Two depth cameras look out through one opening in a robot's front shell. Its raw edge needs a frame that hides the cut and gives the opening a flat front. Leave as much of it open as you can, since one camera looks steeply upward.

Datum: the middle of the opening, on the shell's outer face. The opening is 104 wide and 70 high with 12 mm corners, in a 3 mm plastic wall that leans back by 4°. Toward the robot's right the wall curves back with a radius of about 271; from 33 mm left of the middle it is flat, 2 mm behind the datum. The frame may stand at most 10 mm ahead of the datum. Inside, the cameras begin 11 mm behind it.

It is fitted from the front, touched by cleaning cloths and bumped now and then. We need 400 a year.

The back of this frame must fit a wall that is curved on one side, flat on the other and leaning as well. Powder printing in PA12 makes that fit without a mould, and 400 small pieces a year suit it.

The front is one upright plane, 7 mm ahead of the shell at the middle. The rim behind it grows deeper toward the right, where the shell falls away, and its back is the exact negative of the shell. It overlaps the wall by 4 mm all round, which covers the cut edge and gives the adhesive its area. The outer front edge is rounded by 4 mm, so cloths do not catch.

A spigot 1.8 mm thick enters the opening with 0.2 mm of play on each side and centres the frame while it is bonded. It leaves 100 × 66 mm clear.

The part in build123d (millimetres):

```python
"""Camera bezel, drawn in its place on the robot: x to the robot's right, y forward, z up from the floor.
The brief's datum lies at (0, 465, 267). The hood is the front shell."""

from functools import cache
from math import cos, radians, sin, tan
from build123d import *

DRAFT, BLEND = 4, 5
SLOPE = 10  # of the hood's top
COVER_FOOT = 210
COVER_HALF = 275
SWELL_X = 294
SWELL_FRONT = 467
SWELL_TOP = 336
SWELL_CORNER = 58
SWELL_EDGE = 12
SWELL_FADE_HOOD = 105
HOOD_REAR_Y, HOOD_FRONT_Y = -20, 194  # centres of its round ends
HOOD_TOP, HOOD_EDGE = 601, 10
BEVEL_R, BEVEL_REAR, BEVEL_FRONT, BEVEL_RISE, BEVEL_ANGLE = 251, -14, 210, 28, 30
PLATEAU_Z, PLATEAU_R, PLATEAU_ANGLE = 631, 160, 54
POCKET_V, POCKET_W, POCKET_L, POCKET_DEPTH = 308, 222, 138, 10
WINDOW_Z, CAMERA_WINDOW = 267, (104, 70)
BEZEL_FRONT, BEZEL_RIM = 472, 4
TOWER_Y = 18


def tand(angle):
    return tan(radians(angle))


def polar(r, angle):
    return r * cos(radians(angle)), r * sin(radians(angle))


def sloped(z, y=0):
    """The plane through (0, y, z) that falls forward by SLOPE."""
    return Plane((0, y, z), x_dir=(1, 0, 0), z_dir=(0, *polar(1, 90 - SLOPE)))


def outline(corners):
    """A face through corners (x, y) or (x, y, radius)."""
    with BuildSketch() as s:
        area = sum(a[0] * b[1] - a[1] * b[0] for a, b in zip(corners, corners[1:] + corners[:1]))
        Polygon(*[c[:2] for c in corners[::1 if area > 0 else -1]], align=None)
        for c in corners:
            if len(c) > 2 and c[2]:
                fillet(s.vertices().sort_by_distance((*c[:2], 0))[0], c[2])
    return s.sketch


def stadium(rear, front, r):
    with BuildSketch() as s:
        with Locations((0, (rear + front) / 2)):
            SlotCenterToCenter(front - rear, 2 * r, rotation=90)
    return s.sketch


def mound(corners, foot, top, draft, edge, inset, below):
    """A drafted block with a round top edge. inset shrinks it on all faces but its foot; below carries it on under its foot."""
    with BuildPart() as p:
        with BuildSketch(Plane.XY.offset(foot - below)):
            add(outline(corners))
            if inset or below:
                offset(amount=below * tand(draft) - inset / cos(radians(draft)))
        extrude(amount=top - inset - foot + below, taper=draft)
        if edge:
            fillet(p.faces().sort_by(Axis.Z)[-1].edges(), edge - inset)
    return p.part


def creases(part, above):
    """The sharp edges of a part that reach above a height."""
    sides = {}
    for face in part.faces():
        for edge in face.edges():
            sides.setdefault(edge, []).append(face)
    return [e for e, f in sides.items() if len(f) == 2 and e.bounding_box().max.Z > above
            and f[0].normal_at(e @ 0.5).get_angle(f[1].normal_at(e @ 0.5)) > 5]


TOP = sloped(HOOD_TOP)
POCKET_PLACE = TOP.location * Pos(0, POCKET_V, -POCKET_DEPTH)


@cache
def hood_form(inset=0, below=0):
    with BuildPart() as bevel:
        run_out = 80
        r = BEVEL_R + run_out / tand(BEVEL_ANGLE) - inset / sin(radians(BEVEL_ANGLE))
        with BuildSketch(Plane(TOP.from_local_coords((0, BEVEL_REAR)), TOP.x_dir, -TOP.y_dir)) as section:
            Polygon((0, -600), (r, -600), (r, -BEVEL_RISE - run_out), (r - (BEVEL_RISE + run_out - inset) / tand(BEVEL_ANGLE), -inset), (0, -inset), align=None)
        revolve(axis=Axis(TOP.from_local_coords((0, BEVEL_REAR)), -TOP.z_dir), revolution_arc=180)
        mirror(about=Plane(TOP.from_local_coords((0, (BEVEL_REAR + BEVEL_FRONT) / 2)), z_dir=TOP.y_dir))
        for half in (section.sketch, section.sketch.mirror(Plane.YZ)):
            extrude(half, BEVEL_FRONT - BEVEL_REAR, dir=TOP.y_dir)
    with BuildPart() as plateau:
        r, high = PLATEAU_R - inset * tand(PLATEAU_ANGLE / 2), 90
        with Locations((0, TOWER_Y, PLATEAU_Z - inset - high / 2)):
            Cone(r + high / tand(PLATEAU_ANGLE), r, high)
        fillet(plateau.edges().sort_by(Axis.Z)[-1], HOOD_EDGE - inset)
    with BuildPart() as pocket:
        with BuildSketch(Plane(POCKET_PLACE).offset(-inset)):
            grow = inset * tand(40)
            RectangleRounded(POCKET_W + 2 * grow, POCKET_L + 2 * grow, 18 + grow)
        extrude(amount=POCKET_DEPTH + 2, taper=-10)
        fillet(pocket.faces().sort_by(Axis(TOP.origin, TOP.z_dir))[0].edges(), 5 + inset)
    swell = [(0, SWELL_FADE_HOOD - 40, 30), (0, SWELL_FRONT, 30), (-SWELL_X, SWELL_FRONT, SWELL_CORNER), (3 - COVER_HALF, SWELL_FADE_HOOD - 40, 30)]
    with BuildPart() as p:
        r = COVER_HALF + below * tand(DRAFT) - inset / cos(radians(DRAFT))
        extrude(Plane.XY.offset(COVER_FOOT - below) * stadium(HOOD_REAR_Y, HOOD_FRONT_Y, r), 500, taper=DRAFT)
        add(bevel.part, mode=Mode.INTERSECT)
        fillet(creases(p.part, SWELL_TOP), HOOD_EDGE - inset)
        add(pocket.part, mode=Mode.SUBTRACT)
        fillet(creases(p.part, SWELL_TOP), 6 - inset)
        add(plateau.part)
        add(mound(swell, COVER_FOOT, SWELL_TOP, DRAFT, SWELL_EDGE, inset, below))
        fillet(creases(p.part, COVER_FOOT + 1), BLEND + inset)
    return p.part


w, h = CAMERA_WINDOW
face = Plane((0, BEZEL_FRONT, WINDOW_Z), x_dir=(1, 0, 0), z_dir=(0, -1, 0))
with BuildPart() as p:
    with BuildSketch(face):
        RectangleRounded(w + 2 * BEZEL_RIM, h + 2 * BEZEL_RIM, 12 + BEZEL_RIM)
    extrude(amount=50)
    fillet(p.faces().sort_by(Axis.Y)[-1].edges(), 4)
    add(hood_form(), mode=Mode.SUBTRACT)
    with BuildSketch(face.offset(4)):
        RectangleRounded(w - 0.4, h - 0.4, 11.8)  # spigot
    extrude(amount=12)
    with BuildSketch(face):
        RectangleRounded(w - 4, h - 4, 10)
    extrude(amount=50, mode=Mode.SUBTRACT)

result = p.part
```
